The outer end of an unmanned aircraft's left tail panel is open and needs a tip that closes it and keeps the air flow smooth. At the joint the section has a 103 mm chord, about 14% thick with a flat face behind 40% of the chord. Two 0.5 mm skins end there; they reach from the leading edge back to a hinge line at 72% of the chord. The panel's foam core stops 12.5 mm inside the joint and its rear spar 14 mm inside. The neighbouring control surface ends 2.5 mm short of the joint and swings 25° each way, so the tip must stay out of its path. It carries only air loads, up to 160 km/h, in sun and rain, and is painted dark. The run is 24 a year.

For 24 small pieces a year with curvature in every direction, a printed tip needs no mould. ASA suits it, because it stands sun and rain and takes paint.

Outside, the section starts flush with the panel at a 103 mm chord and shrinks to 62 mm over 31 mm, with the leading edge sweeping back as it goes. The rounded front corner has no sharp point to break in handling.

A 12 mm spigot reaches in between the skins and gives the epoxy an area on both of them. It is set back 0.28 mm from each skin's inside for the glue, and stops 8 mm ahead of the hinge line, so it never enters the control surface's space. The full section behind the hinge begins only at the joint, which keeps the 2.5 mm gap. I leave the piece solid, as it is too thin to be worth hollowing. It prints standing on its spigot, with support under the 37 mm of full section that overhang behind the spigot.

CAD program (CadQuery, mm):

```python
"""Tail tip left.

x is forward, y along the span, and the flat face looks toward -z. The origin is not at the joint: that lies at y = -590,
with its leading edge at x = -1088. The tip reaches out to y = -621, and its spigot in to y = -578.
"""

import math
import cadquery as cq

CAMBER, THICKNESS, UNDERSIDE, FLAT, HINGE = 0.029, 0.142, 0.243, 0.4, 0.72
TRAILING = 1.6  # thickness of the trailing edge
SKIN = 0.5
SPIGOT = 12


class TAIL:
    root, tip, root_edge, tip_edge, root_chord, tip_chord = 116, 590, -886, -1088, 213, 103
    bond = 0.18  # the epoxy line inside its skins


TAIL_TIP = [(590, -1088, -1191), (604, -1095, -1194), (614, -1107, -1196), (621, -1135, -1197)]
REAR_SPAR_X = 8


def foil(u, side):
    """Height of the upper (1) or lower (-1) side over the chord line, at u of the chord."""
    if side > 0:
        half = 5 * THICKNESS * (0.2969 * math.sqrt(u) - 0.126 * u - 0.3516 * u ** 2 + 0.2843 * u ** 3 - 0.1015 * u ** 4)
        return half + CAMBER * (1 - ((u - FLAT) / (FLAT if u < FLAT else 1 - FLAT)) ** 2)
    bow = 1 / (8 * FLAT ** 1.5)
    rise = 1 / (2 * math.sqrt(FLAT)) + 2 * bow * FLAT
    line = -(math.sqrt(FLAT) + bow * FLAT ** 2 + (1 - FLAT) * rise)
    return -UNDERSIDE * (math.sqrt(u) + line * u + bow * u * u if u < FLAT else -(line + rise) * (1 - u))


def foil_point(edge, chord, u, side, depth=0):
    """x, z on a section, so deep under its outside."""
    if u == 0:
        return cq.Vector(edge - depth, 0, 0)
    if side > 0 and u > HINGE:
        start, end = foil_point(edge, chord, HINGE, 1, depth), cq.Vector(edge - chord, 0, TRAILING - depth)
        return start + (end - start) * ((u - HINGE) / (1 - HINGE))
    slope = (foil(u + 1e-5, side) - foil(u, side)) / 1e-5
    return cq.Vector(edge - u * chord, 0, foil(u, side) * chord) - cq.Vector(slope, 0, 1).normalized() * (depth * side)


def foil_side(edge, chord, side, rear, depth=0):
    """The edges of one side, from the nose to rear (in parts of the chord)."""
    curved = min(rear, HINGE) if side > 0 else FLAT
    points = [foil_point(edge, chord, curved * (k / 14) ** 2, side, depth) for k in range(15)]
    straight = [cq.Edge.makeLine(points[-1], foil_point(edge, chord, rear, side, depth))] if rear > curved else []
    return [cq.Edge.makeSpline(points, parameters=list(range(15))), *straight]


def foil_wire(y, edge, chord, rear=1, depth=0):
    """The closed section at y."""
    upper, lower = (foil_side(edge, chord, side, rear, depth) for side in (1, -1))
    back = cq.Edge.makeLine(upper[-1].endPoint(), lower[-1].endPoint())
    return cq.Wire.assembleEdges([*upper, back, *lower[::-1]]).moved(cq.Location((0, y, 0)))


def station(panel, y):
    """Leading edge and chord at y."""
    f = (y - panel.root) / (panel.tip - panel.root)
    return panel.root_edge + f * (panel.tip_edge - panel.root_edge), panel.root_chord + f * (panel.tip_chord - panel.root_chord)


def ahead(panel, y, distance):
    """The part of the chord that lies so far ahead of the hinge line."""
    return HINGE - distance / station(panel, y)[1]


def spigot(panel, start, end):
    """What reaches in between the skins, as far back as the rear spar."""
    depth = SKIN + panel.bond + 0.1
    sections = [foil_wire(y, *station(panel, y), ahead(panel, y, REAR_SPAR_X), depth) for y in (start, end)]
    return cq.Workplane(obj=cq.Solid.makeLoft(sections, True))


def make_tail_tip_right():
    tip = cq.Solid.makeLoft([foil_wire(y, edge, edge - end) for y, edge, end in TAIL_TIP])
    return cq.Workplane(obj=tip).union(spigot(TAIL, TAIL.tip - SPIGOT, TAIL.tip + 0.5))


result = make_tail_tip_right().mirror("XZ")
```
